- Soft outer skin for the palm of a prosthetic hand: it gives grip, and keeps dust and crumbs out.
- Measured from the wrist axis, z from the wrist plug's end, +y to the palm, −x to the thumb.
- Stretches over two hard shells that part at y = −4. Together they are 46 mm wide at z = 26, 70 mm at z = 50 and 82 mm at z = 95.
- On both flanks the seam has a slot 1.0 mm high, z = 60 to 85, through a 1.6 mm wall.
- The back shell stays visible above the wrist. One of its screws, at x = 2, z = 30, should be covered. The other two, at z = 70.5 and 87.5, lie under a stuck-on button that peels off.
- Wrist plate's top: z = 25.5. The rim that carries the fingers starts at z = 97 to 107.
- The thumb's hub, 11 mm wide, turns about (−18, 15). Its tail, 6.8 mm wide and round, is centred at (−17.2, 8.2) at the end of the swing where it stands out most. A 3 mm pin at (−10.4, 21.3) reaches z = 31.5.
- A separate thumb cover is bonded on round the thumb's opening with a 2.5 mm flange.
- Must come off for service. 600 a year.

One skin has to stretch on, stay put and come off again, so I press it in chloroprene with a wall of about 1.2 mm. It covers the palm and closes as a band round the back of the wrist up to z = 34, which hides the screw. Above that a window leaves the back shell free.

A plain edge would creep out of the window. On each flank a 1.2 mm lip therefore runs through the 1.0 mm slot, where the shells clamp it. A bead 0.9 mm high hooks behind the inner face of the wall. For service the back shell's two upper screws come out first; the shell then lifts at the seam and frees the lips.

Ribs 4.9 mm wide and 0.8 mm high, 5.8 mm apart, run across the palm for grip. Round the thumb's hub the skin bulges out to give it 0.3 mm of room, and it is cut clear of the pin. The foot ends at z = 25.8, just above the wrist plate.

The model, in build123d:

```python
"""Gaiter."""

import math
from bisect import bisect
from functools import cache
from itertools import accumulate
from build123d import *
from build123d.topology.utils import BRepOffsetAPI_ThruSections

DRAFT = 1
PALM_ROWS = [
    (25.6, -22.6, 22.8, -22.8, 20.5, 2.0, 2.0),
    (30, -26.5, 26.3, -23.3, 19.5, 2.1, 2.3),
    (38, -31.5, 31, -24.2, 17.8, 2.4, 2.8),
    (50, -35, 35.5, -25.5, 16.5, 2.6, 3.4),
    (65, -36.8, 39.2, -26.4, 15.5, 2.7, 3.8),
    (80, -37.6, 42, -26.4, 15.2, 2.7, 4),
    (95, -38, 44.2, -25.4, 15.2, 2.7, 4),
    (110, -38.2, 45.6, -24, 15.2, 2.7, 4),
]
PALM_SEAM, BACK_SKEW, PALM_SKEW = -4, -0.16, 0.12
SHELL_WALL, GAITER_WALL, GAITER_GAP, SEAM_GAP = 1.6, 1.25, 0.05, 0.1
RIM_UNDER = [(-45, 106.5), (-28, 106.5), (-7, 107.4, 60), (16, 104.6, 60), (33, 100.2, 60), (52, 96.8)]  # x, z
GAITER_TOP = [(-45, 101.4), (-28, 102.2), (-7, 103.4, 60), (16, 101.2, 60), (30, 96.6, 30), (52, 93)]
GAITER_EARS, SHOULDER = (-1.5, 2), 2.2  # how far toward the palm the gaiter reaches up to the rim, on either side
WINDOW_EDGE, WINDOW_FOOT, WINDOW_R, GAITER_FOOT = -6.2, 34, 5, 25.8
RIB_W, RIB_H, RIB_PITCH = 4.9, 0.8, 5.8
RIB_LINE = [(0.02, 84), (0.2, 87), (0.5, 94), (0.7, 94), (0.96, 92)]  # way round the palm from the little-finger side, z
RIB_SPANS = [(0, 0.02, 0.99), (1, 0.02, 0.99), (2, 0.02, 0.99), (3, 0.02, 0.99), (4, 0.02, 0.5), (5, 0.02, 0.5), (4, 0.82, 0.99), (5, 0.88, 0.99)]
LIP_Z = (60, 85)
LIP_T = 1.2
LIP_BEAD = (1.1, 0.9)
PLATE_Z, PLATE_D = (18, 19.5, 21.7, 25.5), (39, 48, 45)
SWING_AT = (-18, 15)
SWING_ANGLE = 16
SWING_RANGE = (-13.5, 54.5)  # from the tripod grip, between index and middle finger, to the key grip
THUMB_LEAN = 22.5
BRACKET_W = 11
DETENT_R = 6.8
DETENT_ANGLE = 184
DETENT_BOSS_R = 3.4
STOP_PIN_D = 3
STOP_PIN_L = 12
STOP_PIN_Y = 6
STOP_SCREW = (5.4, 28.4, 6.4)
BOOT_ROWS = [(-8, 74, -7, 30, 13), (1.5, 73.5, 2.5, 19, 17), (8.5, 68.5, 15.5, 17, 17.5), (12, 66, 27.5, 23, 16.2), (15, 66.4, 35.5, 37.5, 15), (18.6, 68.4, 41, 51, 13.8), (21.8, 71.6, 44.9, 62.1, 12.8)]
BOOT_WALL = 1
BOOT_LAP = 2.5
THUMB_OPENING = (-7, 66)


def sin(a):
    return math.sin(math.radians(a))


def cos(a):
    return math.cos(math.radians(a))


def tan(a):
    return math.tan(math.radians(a))


def turned(point, angle, about=(0, 0)):
    """A point of a plane, turned anticlockwise."""
    u, v = point[0] - about[0], point[1] - about[1]
    return about[0] + u * cos(angle) - v * sin(angle), about[1] + u * sin(angle) + v * cos(angle)


def between(rows, x):
    """The row at x, on curves that pass through the given rows and never overshoot them."""
    k = min(max(bisect([r[0] for r in rows], x) - 1, 0), len(rows) - 2)
    rate = lambda i, j: (rows[i + 1][j] - rows[i][j]) / (rows[i + 1][0] - rows[i][0])

    def slope(i, j):
        p, q = rate(max(i - 1, 0), j), rate(min(i, len(rows) - 2), j)
        return 2 * p * q / (p + q) if p * q > 0 else 0

    h = rows[k + 1][0] - rows[k][0]
    t = min(max((x - rows[k][0]) / h, 0), 1)
    return [(1 + 2 * t) * (1 - t) ** 2 * rows[k][j] + t * (1 - t) ** 2 * h * slope(k, j) + t * t * (3 - 2 * t) * rows[k + 1][j] + t * t * (t - 1) * h * slope(k + 1, j) for j in range(1, len(rows[0]))]


def ease(x, start, end):
    t = min(max((x - start) / (end - start), 0), 1)
    return t * t * (3 - 2 * t)


def steps(start, end, count):
    return [start + (end - start) * k / (count - 1) for k in range(count)]


def outline(*corners):
    """A face through corners (u, v) or (u, v, fillet radius)."""
    points, ends, edges = [Vector(*c[:2]) for c in corners], [], []
    for k, (p, corner) in enumerate(zip(points, corners)):
        a, b = (points[k - 1] - p).normalized(), (points[(k + 1) % len(points)] - p).normalized()
        r, half = corner[2] if len(corner) > 2 else 0, a.get_angle(b) / 2
        ends.append((p + a * (r / tan(half)), p + (a + b).normalized() * (r / sin(half) - r), p + b * (r / tan(half))) if r else (p, None, p))
    for (start, middle, end), following in zip(ends, ends[1:] + ends[:1]):
        if middle is not None:
            edges.append(Edge.make_three_point_arc(start, middle, end))
        if (following[0] - end).length > 1e-6:
            edges.append(Edge.make_line(end, following[0]))
    face = Face(Wire(edges))
    return face if face.normal_at().Z > 0 else -face


def wrapped(*circles):
    """A face wrapped anticlockwise round circles (u, v, radius), as a belt is; a negative radius lies outside it."""
    lines, edges = [], []
    for (u, v, r), (p, q, s) in zip(circles, circles[1:] + circles[:1]):
        way = math.degrees(math.atan2(q - v, p - u) - math.asin((s - r) / math.hypot(p - u, q - v)))
        lines.append((Vector(u + r * sin(way), v - r * cos(way)), Vector(p + s * sin(way), q - s * cos(way)), way))
    for (u, v, r), before, after in zip(circles, lines[-1:] + lines, lines):
        if r:
            way = before[2] + math.copysign((math.copysign(1, r) * (after[2] - before[2])) % 360 / 2, r)
            edges.append(Edge.make_three_point_arc(before[1], (u + r * sin(way), v - r * cos(way)), after[0]))
        edges.append(Edge.make_line(after[0], after[1]))
    return Face(Wire(edges))


def above(line, drop=0.0):
    """All that lies over a line across the hand, as a face."""
    return outline(*[(p[0], p[1] - drop, *p[2:]) for p in line], (line[-1][0], 135), (line[0][0], 135))


def across(face, start, end, side=1, taper=0.0):
    """A side view (y, z) drawn out along x; with side -1 toward -x."""
    plane = Plane.YZ.offset(side * start)
    if taper:
        return Solid.extrude_taper(plane * face if side > 0 else -(plane * face), (side * (end - start), 0, 0), taper)
    return Solid.extrude(plane * face, (side * (end - start), 0, 0))


def upright(at, d, start, end):
    """A round along z through (x, y)."""
    return Solid.make_cylinder(d / 2, abs(end - start), Plane((*at, min(start, end))))


def smooth(points, closed=False):
    return Edge.make_spline(points, periodic=closed, parameters=list(range(len(points) + closed)))


def lofted(rings, closed=True):
    """A solid through rings of points; open rings are shut by a straight line."""
    skin = BRepOffsetAPI_ThruSections(True)
    skin.CheckCompatibility(False)  # the rings are in step already; matching them anew twists a bent loft
    skin.SetMaxDegree(4)
    for r in rings:
        skin.AddWire(Wire([smooth(r, True)] if closed else [smooth(r), Edge.make_line(r[-1], r[0])]).wrapped)
    return Compound.cast(skin.Shape()).solid()


def along(points, fractions):
    """Points at the given fractions of a finely divided line."""
    run = [0, *accumulate((b - a).length for a, b in zip(points, points[1:]))]
    spots = [(min(bisect(run, f * run[-1]), len(run) - 1) - 1, f * run[-1]) for f in fractions]
    return [points[i] + (points[i + 1] - points[i]) * ((s - run[i]) / (run[i + 1] - run[i])) for i, s in spots]


def full(angle, n):
    """A point of a superellipse: n = 2 is a circle, 4 nearly a square."""
    r = (abs(cos(angle)) ** n + abs(sin(angle)) ** n) ** (-1 / n)
    return r * cos(angle), r * sin(angle)


def ridge(spots, width, height, n=3):
    """A rounded rib over spots (point, outward normal) of a surface; its ends run out round."""
    rings, last = [], len(spots) - 1
    for k, (p, out) in enumerate(spots):
        way = (spots[min(k + 1, last)][0] - spots[max(k - 1, 0)][0]).normalized()
        across = out.cross(way).normalized()
        out, f = way.cross(across), 0.45 if k in (0, last) else 1
        rings.append([p + across * (u * width / 2 * f) + out * ((v * (height + 0.4) * f) - 0.4) for u, v in (full(a, n) for a in steps(-90, 240, 12))])
    return lofted(rings)


@cache
def palm_line(z, grow, side):
    """The back (side -1) or the palm (side 1) at height z, from the little-finger side to the thumb side, grown outward."""
    def plain(z):
        x0, x1, back, palm, n_back, n_palm = between(PALM_ROWS, z)
        deep, n, skew = (palm, n_palm, PALM_SKEW) if side > 0 else (back, n_back, BACK_SKEW)
        skew *= ease(z, 25, 90)
        lean = tan(1.5 * DRAFT) * max(deep - PALM_SEAM, 0)
        return [Vector((x0 + x1) / 2 + u * ((x1 - x0) / 2 - lean * v * (1 - v)), PALM_SEAM + v * (deep - PALM_SEAM) * (1 + skew * u), z) for u, v in (full(a, n) for a in steps(0, 180, 91))]

    low, high = max(z - 1, PALM_ROWS[0][0]), min(max(z, PALM_ROWS[0][0]) + 1, PALM_ROWS[-1][0])
    here, below, above, line = plain(z), plain(low), plain(high), []
    for k, p in enumerate(here):
        way = here[k + 1] - here[k - 1] if 0 < k < 90 else Vector(0, side if k == 0 else -side)
        out = Vector(way.Y, -way.X).normalized() * side
        line.append(p + out * (grow * math.hypot(1, (above[k] - below[k]).dot(out) / (high - low))))
    return line


def shoulder(p):
    """The gaiter rounds in toward the fingers."""
    return p - Vector(0, SHOULDER * ease(p.Z - between(GAITER_TOP, p.X)[0], -7, 5) * ease(p.Y, 2, 12))


@cache
def palm_body(grow):
    """The whole hand as a solid, without fingers and thumb."""
    rings = []
    for z in steps(PALM_ROWS[0][0] - 0.6 / (1 + grow), PALM_ROWS[-1][0] - grow, 26):
        palm, back = (along(palm_line(z, grow, side), steps(0, 1, 37)) for side in (1, -1))
        ring = [shoulder(p) for p in palm] + back[-2:0:-1]
        rings.append(ring[54:] + ring[:54])
    return lofted(rings)


def palm_spot(way, z):
    """A point on the gaiter's palm side, and the normal there."""
    at = lambda w, h: shoulder(along(palm_line(h, GAITER_WALL, 1), [w])[0])
    return at(way, z), (at(way + 0.005, z) - at(way - 0.005, z)).cross(at(way, z + 0.5) - at(way, z - 0.5)).normalized()


def boot_spot(row, angle, grow=0.0):
    """A point on the boot round the thumb's root: row counts along it, angle runs round it from the crotch."""
    y0, z0, y1, z1, half = between([(k, *r) for k, r in enumerate(BOOT_ROWS)], row)
    span = Vector(0, y0 - y1, z0 - z1)
    u, v = full(angle, 2.4)
    return Vector(v * (half + grow), (y0 + y1) / 2, (z0 + z1) / 2) + span.normalized() * (u * (span.length / 2 + grow))


def boot_normal(row, angle):
    out = (boot_spot(row, angle + 1) - boot_spot(row, angle - 1)).cross(boot_spot(row + 0.02, angle) - boot_spot(row - 0.02, angle)).normalized()
    return out if out.dot(boot_spot(row, angle, 1) - boot_spot(row, angle)) > 0 else -out


@cache
def boot_body(grow):
    rows = steps(-0.05 * grow, len(BOOT_ROWS) - 1, 19)
    slant = lambda row, a: max(boot_normal(row, a).dot(boot_spot(row, a, 1) - boot_spot(row, a)) / 0.95, 0.4)  # keeps the wall even where the boot flares
    rings = [[boot_spot(row, a, grow / min(slant(row, a), 1)) for a in steps(0, 345, 24)] for row in rows]
    rings[-1] = [p - Vector(0, sin(THUMB_LEAN), cos(THUMB_LEAN)) * (0.2 * grow) for p in rings[-1]]
    return swing() * lofted(rings)


def palm_rib(number, start, end):
    return ridge([palm_spot(way, between(RIB_LINE, way)[0] - number * RIB_PITCH) for way in steps(start, end, max(round((end - start) * 44), 9))], RIB_W, RIB_H, 3.6)


def swing():
    return Pos(*SWING_AT, 0) * Rot(0, 0, SWING_ANGLE)


def on_plate(point, angle=0):
    """A point of the bracket, swung by an angle, in the plan of the hand."""
    x, y = turned(point, SWING_ANGLE + angle)
    return SWING_AT[0] + x, SWING_AT[1] + y


DETENT_AT, STOP_AT = turned((0, DETENT_R), DETENT_ANGLE), (STOP_SCREW[2] + STOP_PIN_D / 2, STOP_PIN_Y)
STOP_PIN = on_plate(STOP_AT, SWING_RANGE[0])


def front_prism(face, y0, y1):
    """A front view (x, z) drawn out along y."""
    return Solid.extrude(Plane.XZ.offset(-y0) * face, (0, y1 - y0, 0))


def flank(end, outside, inside, longer=0.0):
    """A band in the front view along the little-finger side (end 0) or the thumb side (end -1), between two offsets from the skin."""
    heights = steps(LIP_Z[0] - longer, LIP_Z[1] + longer, 5)
    return outline(*((palm_line(z, grow, 1)[end].X, z) for grow, zs in ((outside, heights), (inside, heights[::-1])) for z in zs))


def gaiter_lips():
    """They lie in the seam, where the dorsal cover clamps them; a bead hooks behind the palm shell's wall"""
    (wide, high), wall, lips = LIP_BEAD, -SHELL_WALL - 0.15, []
    for end in (0, -1):
        lips.append(front_prism(flank(end, GAITER_WALL / 2, wall - wide), PALM_SEAM, PALM_SEAM + LIP_T) + front_prism(flank(end, wall, wall - wide), PALM_SEAM, PALM_SEAM + LIP_T + high))
    return lips


def gaiter_openings():
    """The window over the dorsal cover, the top edge with its two ears, and the mouth over the wrist plate."""
    thumb_side, little_side = GAITER_EARS
    palm_side = Solid.extrude(Plane.XY.offset(80) * outline((-50, thumb_side), (-25, thumb_side), (25, little_side), (60, little_side), (60, 30), (-50, 30)), (0, 0, 60))
    return [across(outline((WINDOW_EDGE, WINDOW_FOOT, WINDOW_R), (WINDOW_EDGE, 130), (-50, 130), (-50, WINDOW_FOOT)), -60, 60),
            front_prism(above(RIM_UNDER, 2 * SEAM_GAP), -35, 30), front_prism(above(GAITER_TOP), -35, 31) & palm_side,
            upright((0, 0), 2 * PLATE_D[1], 0, GAITER_FOOT)]


def blister(grow, top, foot=PLATE_Z[-1]):
    """Room in the gaiter's skirt for the tail of the thumb bracket."""
    return Solid.extrude(Plane.XY.offset(foot) * wrapped((*SWING_AT, BRACKET_W / 2 + grow), (*on_plate(DETENT_AT, SWING_RANGE[0]), DETENT_BOSS_R + grow)), (0, 0, top - foot))


def stop_pin_room():
    (x, y), room, top = STOP_PIN, STOP_PIN_D / 2 + 1.1, PLATE_Z[1] + STOP_PIN_L + 0.6
    return Solid.extrude(Plane.XY.offset(PLATE_Z[1]) * outline((x + room, y + room, 2), (x - room, y + room), (x - room, y - 2 * room), (x + room, y - 2 * room)), (0, 0, top - PLATE_Z[1]))


def thumb_opening():
    """Under the boot"""
    x, z = THUMB_OPENING
    return boot_body(-BOOT_WALL - BOOT_LAP) & front_prism(outline((x, 15), (x, z, 6), (-50, z), (-50, 15)), -10, 30)


def gaiter_outer(wall=GAITER_WALL):
    with BuildPart() as outer:
        add(palm_body(wall))
        add([blister(0.3 + wall, 36), *(palm_rib(*span) for span in RIB_SPANS)])
        for cut in (thumb_opening(), stop_pin_room(), *gaiter_openings()):
            add(cut, mode=Mode.SUBTRACT)
    return outer.part


def gaiter_room(gap=GAITER_GAP):
    return palm_body(gap) + blister(0.3, 38) - gaiter_lips()


with BuildPart() as gaiter:
    add(gaiter_outer())
    add(gaiter_room(), mode=Mode.SUBTRACT)

result = gaiter.part
```
